- Connects a prosthetic thumb's hollow nylon shell to its hinge and drive gear.
- Datum: the hinge axis, a 4 mm pin. The part turns between bush faces 5.8 mm apart.
- Gear: a 4 mm thick sector on the same pin, with a hub of 3.1 mm radius and teeth to 7.1 mm. It lies inside this part and must mesh with a worm outside.
- Torque passes from gear to part only through a 2 mm pin, 5 mm from the hinge. Its ends bear on both sides of the gear, over 0.425 mm each. It shears at 2.3 N m, and this part must survive that. The thumb must then be free to give way on the hinge, by about 45 degrees backward and 25 forward.
- The thumb's long axis leaves the hinge 43 degrees on from that pin. The worm comes within 6 mm of the hinge and lies 75 to 135 degrees back from the pin, as the thumb moves. The shell's solid nylon runs from about 8 to 24 mm from the hinge; the part is bonded there and must not turn.
- Sweat and splashes. 100 a year.

When the pin shears, each side of the gear takes 2.28 N m / 5 mm / 2 = 228 N on a cheek only 0.8 mm thick. That thickness is what remains of a 5.7 mm tongue with a 4.1 mm slot for the gear. The pin bears on 0.425 mm of it, and 228 / (2 × 0.425) = 268 MPa comes near the yield of ordinary 6061, so the part is 7075, milled in three set-ups and black anodised.

The tongue is round, with a radius of 5.4 mm, and has an ear round the shear pin. The slot is open toward the worm. Its floor is 3.2 mm from the axis, just clear of the hub, and the 2.2 mm web behind it joins the cheeks.

At the end away from the tang, the floor steps up to 2.9 mm from the axis. The step is this low because the thumb must give way by 25 degrees forward once the pin has sheared. With a step at 2.4 mm, the gear's edges would meet its round corners after about 3. That is 0.3 mm at the pin, which may not even part it. A step at 2.8 mm gives 26 degrees with the gear in the middle of its slot, but only 22 when it has floated 0.05 mm over to a cheek. At 2.9 mm these are 30 and 28.

A flat tang, 9 mm high, reaches 24 mm from the hinge into the shell. Its shape keys it, so glue alone doesn't carry the torque. Over 16 mm of nylon, 2.28 N m gives about 6M / (bL²) = 9 MPa.

The part in build123d (millimetres):

```python
"""Thumb root."""

import functools
import math
from build123d import *

SHEAR_PIN_D = 2
SHEAR_R = 5
SHEAR_ANGLE = 58
KNUCKLE_PIN = (4, 12)
LEAD_IN = 0.3
CORNER_R = 1.6  # inside corners that a 3 mm cutter leaves
TONGUE_W = 5.7
TONGUE_R = 5.4
TONGUE_EAR, TONGUE_PLAY = [(0, 0), (5.3, 0.9), (4.6, 5.2, 2), (1, 10)], 0.02  # round the shear pin; on the knuckle pin
SLOT_W, SLOT_FLOOR, SLOT_STEP = 4.1, -3.2, (-2.9, -3.2)  # for the gear; with its pin sheared, the thumb yields 45 degrees backward and at least 28 forward, where the gear meets the step's corners
TANG_LEAN, TANG_H, TANG_LENGTH, TANG_R, ROOT_SLOT_END = 101, 9, 24, 2, 8.5  # the tang, which is keyed in the thumb's shell; its lean counts from y toward z, like SHEAR_ANGLE
ALONG_X = Rot(0, 90, 0)


def polar(radius, angle):
    return radius * math.cos(math.radians(angle)), radius * math.sin(math.radians(angle))


def outline(corners):
    """A face through corners (u, v), or (u, v, r) where the corner is rounded."""
    points = [c[:2] for c in corners]
    if sum(a[0] * b[1] - b[0] * a[1] for a, b in zip(points, points[1:] + points[:1])) < 0:
        points.reverse()
    with BuildSketch() as sketch:
        Polygon(*points, align=None)
        for u, v, r in (c for c in corners if len(c) > 2):
            fillet(sketch.vertices().sort_by_distance((u, v, 0))[0], r)
    return sketch.sketch


def span(u0, u1, v0, v1, r=0):
    return outline([(u, v, r) if r else (u, v) for u, v in ((u0, v0), (u1, v0), (u1, v1), (u0, v1))])


def turned(corners):
    """The solid about z of a half section (r, z)."""
    with BuildPart() as part:
        revolve(Plane.XZ * outline(corners), Axis.Z)
    return part.part


def pin_bore(d, width):
    """A reamed hole along x through that width, with a lead-in at both ends."""
    r, x = d / 2, width / 2
    return ALONG_X * turned([(0, -x), (r + LEAD_IN, -x), (r, LEAD_IN - x), (r, x - LEAD_IN), (r + LEAD_IN, x), (0, x)])


def tongue_side(neck):
    """The round end, the ear round the shear pin, and a neck that goes on from the ear."""
    with BuildSketch() as sketch:
        Circle(TONGUE_R)
        add(outline(TONGUE_EAR + neck))
    return sketch.sketch


def slot_plans(end):
    """(x, z) and y of the floor of the slot for the sector: it is open below, over a step that keeps the tongue's front whole."""
    (step_y, step_z), x = SLOT_STEP, SLOT_W / 2
    return [(span(-x, x, -TONGUE_R - 2 * CORNER_R, end, CORNER_R), step_y), (span(-x, x, step_z, end, CORNER_R), SLOT_FLOOR)]


def tongue_cuts(end):
    """The slot, and the holes of knuckle pin and shear pin."""
    with BuildPart() as cuts:
        for plan, floor in slot_plans(end):
            extrude(Plane.XZ.offset(-floor) * plan, -20)
        add(pin_bore(KNUCKLE_PIN[0] + TONGUE_PLAY, TONGUE_W))
        with Locations(Pos(0, *polar(SHEAR_R, SHEAR_ANGLE)) * ALONG_X):
            Cylinder(SHEAR_PIN_D / 2, TONGUE_W)
    return cuts.part


def tang_side(grow=0):
    return span(0, TANG_LENGTH + grow, -TANG_H / 2 - grow, TANG_H / 2 + grow, TANG_R + grow).rotate(Axis.Z, TANG_LEAN)


def thumb_root_side():
    with BuildSketch() as sketch:
        add(tongue_side([]))
        add(tang_side())
        fillet([v for v in sketch.vertices() if TONGUE_R - 0.01 < math.hypot(v.X, v.Y) < 2 * TONGUE_R and abs(abs(Vector(v).cross(Vector(polar(1, TANG_LEAN))).Z) - TANG_H / 2) < 0.01], CORNER_R)
    return sketch.sketch


@functools.cache
def make_thumb_root():
    with BuildPart() as root:
        extrude(Plane.YZ * thumb_root_side(), TONGUE_W / 2, both=True)
        add(tongue_cuts(ROOT_SLOT_END), mode=Mode.SUBTRACT)
    return root.part


result = make_thumb_root()
```
